This is the armour over the lower back of a standing figure's left leg. Measure heights down from the top end of the leg's post, which is 30 mm square.

The post has 4.5 mm holes from front to back at 175 and 355 mm. M4 × 45 screws pass from behind into 8 mm inserts in the front shell, which meets this one at the post's centre plane. Another shell ends above, at 65 mm. Below, the boot's top edge lies at 436 mm at the back, and this shell laps over it. The styled surface lies 62 mm behind the post's axis at 135 mm, 36 at 285 and 32 at 355.

Two floor cables plug in here. Their sockets sit on a plate at 220 mm, and the plugs hang down and back at 30° to the post. Their grips are 25 and 15 mm across, centred 14 mm left and 11 right of the post's axis, 18 and 13 behind its rear face, measured along the plate. A hand must reach them with the shell in place.

Fifty a year; silver finish, indoor use.

A double-curved shell with internal bosses, at 50 a year, suits printing in PA12; a mould would not pay. The wall is 3 mm, and the outside is sanded, primed and painted.

Two 13 mm bosses reach in to the post's rear face. Each leaves a 7 mm floor under the screw's head, so a 45 mm screw spans 7 + 30 + 8 mm: floor, post and insert. The same two screws hold the front shell, and the heads sit deep in wells.

The shell stands back 0.4 mm from the parting plane. With the same on the front half, the seam is an even line instead of two painted edges rubbing. The top edge has the same 0.8 mm gap: the shell above ends at 65 mm, and this one starts at 65.8. If it started at 65 too, paint and the print's tolerance would make the two press or rub. The front shell's designer is asked to set that shell's top edge back by 0.8 mm as well, measured square to the edge, so that the line runs on round the leg.

The window is 52 mm wide, and it is cut along the plugs' own direction, so they go in straight. Its lower corners are rounded to 8 mm; at the top it ends square, 1 mm above the plate, and the corners there are sharp. It clears the grips by at least 2.5 mm, and behind them it is open for fingers.

CAD program (FreeCAD, mm):

```python
"""Left calf. z = 0 lies on the post's axis, 425 mm above its top end; x runs to the figure's left, y to the back and z up."""

import math
import FreeCAD as App
import Part
from FreeCAD import Vector

X, Y, Z = Vector(1, 0, 0), Vector(0, 1, 0), Vector(0, 0, 1)
LEG_WALL = 3
SEAM = 0.4  # each half of a shell stands back from its parting by this
THREAD = {2: (0.4, 2.4, 4.4, 3.8, 1.5), 3: (0.5, 3.4, 6.8, 5.5, 2.5), 4: (0.7, 4.5, 9.1, 7, 3), 5: (0.8, 5.5, 11.3, 8.5, 4),
          6: (1.0, 6.6, 13.5, 10, 5), 8: (1.25, 9, 18, 13, 6), 10: (1.5, 11, 22.5, 16, 8)}
POST = 30
SHIN_SCREWS = (-600, -780)
SHIN_JOINT_Z = -490  # a shin is longer than the printer's bed and is parted here
BOSS_FLOOR = 7
INLET_Z = -645
INLET_LEAN = 30
INLET_WINDOW = (-23, 29, 3, 44)
SHIN = [(-885, -39, 39, -48, 42, 2.4), (-830, -33, 33, -41, 36, 2.4), (-780, -28, 28, -34, 32, 2.3), (-710, -25, 28, -29, 36, 2.2),
        (-630, -30, 38, -33, 50, (1.9, 2.2)), (-560, -40, 47, -42, 62, (1.8, 2.2)), (-480, -46, 46, -55, 52, (1.9, 2.2)),
        (-430, -48, 42, -64, 40, 2.2), (-385, -47, 40, -70, 36, 2.4)]


def rod(a, b, d):
    return Part.makeCylinder(d / 2, (b - a).Length, a, b - a)


def sunk_hole(at, way, thread, floor, reach=90):
    """A screw's way through a boss whose foot is at "at", and the well for its head above the floor."""
    return rod(at - way, at + way * floor, THREAD[thread][1]).fuse(rod(at + way * floor, at + way * reach, THREAD[thread][3] + 0.8))


def stations(rows, count):
    """Rows at even steps, on curves that pass through the given ones and never overshoot them."""
    flat = [(*r[:5], *(r[5] if isinstance(r[5], tuple) else (r[5], r[5])), (r[3] + r[4]) / 2) for r in rows]
    steps = [math.hypot(b[0] - a[0], max(abs(v - u) for u, v in zip(a[1:5], b[1:5]))) for a, b in zip(flat, flat[1:])]
    rates = [[(v - u) / h for u, v in zip(a, b)] for a, b, h in zip(flat, flat[1:], steps)]
    slopes = [rates[0], *([2 * p * q / (p + q) if p * q > 0 else 0 for p, q in zip(a, b)] for a, b in zip(rates, rates[1:])), rates[-1]]
    out = []
    for i in range(count):
        s, k = i * sum(steps) / (count - 1), 0
        while k < len(steps) - 1 and s > steps[k]:
            s, k = s - steps[k], k + 1
        t, h = s / steps[k], steps[k]
        out.append([(1 + 2 * t) * (1 - t) ** 2 * a + t * (1 - t) ** 2 * h * p + t * t * (3 - 2 * t) * b + t * t * (t - 1) * h * q
                    for a, b, p, q in zip(flat[k], flat[k + 1], slopes[k], slopes[k + 1])])
    return out


def inset(rows, wall):
    """The same stations, one wall further in."""
    out = []
    for k, row in enumerate(rows):
        a, b = rows[max(k - 1, 0)], rows[min(k + 1, len(rows) - 1)]
        leans = [math.atan2((b[i] - a[i]) * (-1) ** i, b[0] - a[0]) for i in range(1, 5)]
        rise = wall * math.sin(min(leans, key=abs) if min(leans) * max(leans) > 0 else 0)
        sides = [row[i] - (-1) ** i * (wall - rise * math.sin(lean)) / math.cos(lean) for i, lean in enumerate(leans, 1)]
        out.append([row[0] + rise, *sides, *row[5:]])
    return out


def sculpt(rows, wall, relief, count, around):
    """A smooth solid through rows; with a wall, the room inside it. relief moves each point of it."""
    wires = []
    for z, x0, x1, y0, y1, front, back, mid in inset(stations(rows, count), wall):
        points = []
        for k in range(around):
            t = math.tau * k / around
            s, c = math.sin(t), math.cos(t)
            n = back if c > 0 else front
            r = (abs(s) ** n + abs(c) ** n) ** (-1 / n)
            p = Vector((x0 + x1) / 2 - (x1 - x0) / 2 * r * s, mid + (y1 - mid if c > 0 else mid - y0) * r * c, z)
            points.append(relief(p))
        curve = Part.BSplineCurve()
        curve.interpolate(Points=points, PeriodicFlag=True, Parameters=[float(k) for k in range(around + 1)])
        wires.append(Part.Wire([curve.toShape()]))
    return Part.makeLoft(wires, True, False, False, 8)


def step(u):
    return (1 + math.tanh(u)) / 2


INLET = App.Placement(Vector(0, POST / 2, INLET_Z), App.Rotation(X, INLET_LEAN))  # the plate's upper face; the plugs hang below it


def shin(wall):
    def relief(p):
        """A shield under the knee, and a ridge that runs from each side of it down to the shin's keel."""
        if p.y > 10:
            return p
        ridge = 2.2 * step((-p.y - 4 - (-420 - p.z) * 0.14) / 4) * step((p.z + 620) / 30)
        shield = wall - 58 - (-402 - p.z) * 0.02
        return Vector(p.x + ridge * math.tanh(p.x / 15), p.y + math.log1p(math.exp(shield - p.y)), p.z)

    return sculpt(SHIN, wall, relief, 30, 40)


# The rear half below the joint, seen from the side
top = SHIN_JOINT_Z - 2 * SEAM  # the lower shell starts a seam's width below the upper one
corners = [(SEAM, top), (70, top), (70, -866), (8, -862), (SEAM, -862 + (8 - SEAM) * 36 / 28)]
profile = Part.makePolygon([Vector(-80, y, z) for y, z in corners + corners[:1]])
section = Part.Face(profile).extrude(X * 160)

# Screws from behind pass the post and draw both halves onto it
feet = [Y * (POST / 2) + Z * z for z in SHIN_SCREWS]
room = shin(LEG_WALL)
for at in feet:
    room = room.cut(rod(at, at + Y * 130, 13))
calf = shin(0).common(section).cut(room)
for at in feet:
    calf = calf.cut(sunk_hole(at, Y, 4, BOSS_FLOOR))

x0, x1, near, far = INLET_WINDOW
window = Part.makeBox(x1 - x0, far - near, 91, Vector(x0, near, -90))
window = window.makeFillet(8, [e for e in window.Edges if abs(e.Length - 91) < 1e-6])
calf = calf.cut(window.transformed(INLET.toMatrix()))  # for the plugs and a hand on them

result = calf
Part.show(result)
```
